A toy drone looks for walls with infrared light from a small head on its roof. This part is the head's lower half and all four of its windows. Datum: head axis, z 0 at the neck's top; mm.

- Neck top Ø14.1, with clearance holes for 1.4 x 4 screws at (±3.9,-1.2) that project 2.95, a peg Ø1.6 x 1 at (3.6,3.6), and a lead slot 7.5 x 3.2 along y.
- Board 22.2 square, 0.8 thick, underside z 4: screw holes at (7.7,8.8) and (-7.7,-8.8), key hole Ø1.8 at (-8.8,8.8).
- Opaque hood: 25 square, rim z 7, top z 14, wall 1.05, open at front and rear, with side openings for windows 15 long up to z 9.7. Its bosses start on the board, for 1.4 x 5 screws from below.
- Emitters and receivers face all four sides, just above the board.
- The drone may be lifted by the head: 1.4 N.
- 200,000 a year.

Light must leave and return on four sides, so the windows decide the material: dark polycarbonate that passes infrared. Making tub and windows as one moulding saves four glued panes.

The floor and the side walls are 1.1 mm, the front and rear walls 1.2 mm at the rim. The front and rear walls rise past the rim and close the hood's open ends. On the two other sides, windows 15 mm long stand 1.2 mm proud of the head. They are solid, 2.3 mm thick at the rim, twice the wall beside them: they set the cooling time and can sink, so the mould's gate and packing must suit them.

Four posts carry the board at z 4. Two of them take the hood's screws, whose heads sit in wells at z 2.8: each screw passes 1.2 mm of post and the board and has 3 mm left for the hood. Another post has a 1.6 mm key. The key keeps the board from being turned round. The screws stand 1.1 mm off the diagonal in x, so on a board laid upside down their holes miss by 1.6 mm: it fits one way only.

Two 3.4 mm bosses take the neck's screws. Their holes are 1.2 mm, because polycarbonate tends to crack round a tighter self-tapping screw. A hole for the neck's peg and a slot for the lead complete the floor.

The part in FreeCAD (millimetres):

```python
"""Turret tub. The head's lower half with its four windows, of resin that passes infrared light.

z counts from the floor under the drone, so the neck's top, z 0 in the brief, lies at 53.5 here. The front faces -y.
"""

import FreeCAD as App
import Part
from FreeCAD import Vector
from math import radians, tan

CLEAR_WALL = 1.1
DRAFT, RIB_DRAFT = 1, 0.55
SMALL_HEAD = 2.7
SMALL_CLEAR = 1.6
CLEAR_PILOT = 1.2  # polycarbonate cracks round a tighter hole
KEY_D = 1.6  # pegs that clock a part
TURRET_WALL = 1.05
HEAD_W, HEAD_Z, HEAD_TOP_Z, HEAD_R = 25, 53.5, 67.5, 4.5
HEAD_SPLIT_Z = (HEAD_Z + HEAD_TOP_Z) / 2
EAR_L = 15
EAR_Z = (55.8, 63.2)
EAR_T = 1.2
STEM_SCREW = (3.9, -1.2)
STEM_KEY = (3.6, 3.6)
BOARD_KEY = (-8.8, 8.8)
HEAD_SCREW = (7.7, 8.8)
HEAD_SEAT_Z = 56.3
TURRET_BOARD_Z = 57.5


def pairs(*places):
    return [(side * x, y) for x, y in places for side in (-1, 1)]


def lean(height, draft=DRAFT):
    return abs(height) * tan(radians(draft))


def rib(x0, x1, y0, y1, z0, z1, draft=RIB_DRAFT):
    """A block that narrows from z0 toward z1; with a negative draft it widens."""
    def level(z, d):
        corners = [(x0 + d, y0 + d), (x1 - d, y0 + d), (x1 - d, y1 - d), (x0 + d, y1 - d), (x0 + d, y0 + d)]
        return Part.makePolygon([Vector(x, y, z) for x, y in corners])

    return Part.makeLoft([level(z0, 0), level(z1, lean(z1 - z0, draft))], True, True)


def pin(d, z0, z1, draft=RIB_DRAFT, at=(0, 0)):
    """A round boss or core pin, d across at z0, that narrows toward z1; with a negative draft it widens."""
    base, axis, height = Vector(*at, z0), Vector(0, 0, 1 if z1 > z0 else -1), abs(z1 - z0)
    if draft:
        return Part.makeCone(d / 2, d / 2 - lean(height, draft), height, base, axis)
    return Part.makeCylinder(d / 2, height, base, axis)


def left_and_right(shape):
    return [shape, shape.mirror(Vector(0, 0, 0), Vector(1, 0, 0))]


def head_half(side, wall=0.0, length=HEAD_W):
    """The upper (1) or lower (-1) half of the turret's head, or what lies a wall inside it."""
    end_z = HEAD_SPLIT_Z + side * (HEAD_TOP_Z - HEAD_SPLIT_Z - wall)
    half = rib(-HEAD_W / 2 + wall, HEAD_W / 2 - wall, -length / 2, length / 2, HEAD_SPLIT_Z, end_z, DRAFT)
    edges = [e for e in half.Edges if abs(e.CenterOfMass.z - end_z) < 0.01 and abs(e.CenterOfMass.x) > 1]
    return half.makeFillet(HEAD_R - wall, edges)


def ear():
    """A side window of the turret."""
    lower, upper = [rib(HEAD_W / 2 - CLEAR_WALL, HEAD_W / 2 + EAR_T, -EAR_L / 2, EAR_L / 2, HEAD_SPLIT_Z, z, DRAFT) for z in EAR_Z]
    pad = lower.fuse(upper).removeSplitter()
    edges = [e for e in pad.Edges if min(abs(e.CenterOfMass.z - z) for z in EAR_Z) < 0.01 and abs(e.CenterOfMass.y) > 1]
    return pad.makeFillet(2, edges)


def head_wells():
    return [pin(SMALL_HEAD + 0.3, HEAD_SEAT_Z, HEAD_Z - 1, -RIB_DRAFT, (side * HEAD_SCREW[0], side * HEAD_SCREW[1])) for side in (-1, 1)]


def tub_room():
    return head_half(-1, CLEAR_WALL, HEAD_W - 2 * CLEAR_WALL - 0.2)


def slot(length, width, z, height):
    """A round-ended slot along y, centred on the z axis."""
    r, y = width / 2, (length - width) / 2
    outline = Part.Wire([
        Part.LineSegment(Vector(r, -y, z), Vector(r, y, z)).toShape(),
        Part.Arc(Vector(r, y, z), Vector(0, y + r, z), Vector(-r, y, z)).toShape(),
        Part.LineSegment(Vector(-r, y, z), Vector(-r, -y, z)).toShape(),
        Part.Arc(Vector(-r, -y, z), Vector(0, -y - r, z), Vector(r, -y, z)).toShape(),
    ])
    return Part.Face(outline).extrude(Vector(0, 0, height))


ends = head_half(1, TURRET_WALL + 0.08)
ends = ends.cut(rib(-HEAD_W, HEAD_W, -HEAD_W / 2 + CLEAR_WALL + 0.1, HEAD_W / 2 - CLEAR_WALL - 0.1, HEAD_SPLIT_Z, HEAD_TOP_Z, -RIB_DRAFT))

tub = head_half(-1).fuse([*ends.Solids, *left_and_right(ear())])
tub = tub.cut(tub_room())
# posts under the board, one with its key; bosses toward the neck, the hole of the neck's key and the lead's slot
for side in (-1, 1):
    (x, y), post = (side * HEAD_SCREW[0], side * HEAD_SCREW[1]), (side * BOARD_KEY[0], side * BOARD_KEY[1])
    boss = pin(5.2, TURRET_BOARD_Z, HEAD_Z, 0, (x, y))
    boss = boss.fuse(rib(x - 2.6, x + 2.6, *sorted((y, y + side * 3.2)), TURRET_BOARD_Z, HEAD_Z, 0)).removeSplitter()
    tub = tub.fuse(boss.common(head_half(-1, CLEAR_WALL / 2, HEAD_W - CLEAR_WALL)))
    tub = tub.fuse(pin(2.4, TURRET_BOARD_Z, HEAD_Z, 0, post).common(head_half(-1, CLEAR_WALL / 2)))
    tub = tub.cut(pin(SMALL_CLEAR, HEAD_SEAT_Z, TURRET_BOARD_Z, 0, (x, y)))
tub = tub.fuse(pin(KEY_D, TURRET_BOARD_Z, TURRET_BOARD_Z + 1.2, 5, BOARD_KEY))
for at in pairs(STEM_SCREW):
    tub = tub.fuse(pin(3.4, HEAD_Z + 1, TURRET_BOARD_Z - 0.5, 0, at))
    tub = tub.cut(pin(CLEAR_PILOT, HEAD_Z, TURRET_BOARD_Z, 0, at))
tub = tub.cut(head_wells())
tub = tub.cut([slot(7.5, 3.2, HEAD_Z, CLEAR_WALL), pin(KEY_D + 0.2, HEAD_Z, HEAD_Z + CLEAR_WALL, 0, STEM_KEY)])

result = tub.removeSplitter()
Part.show(result)
```
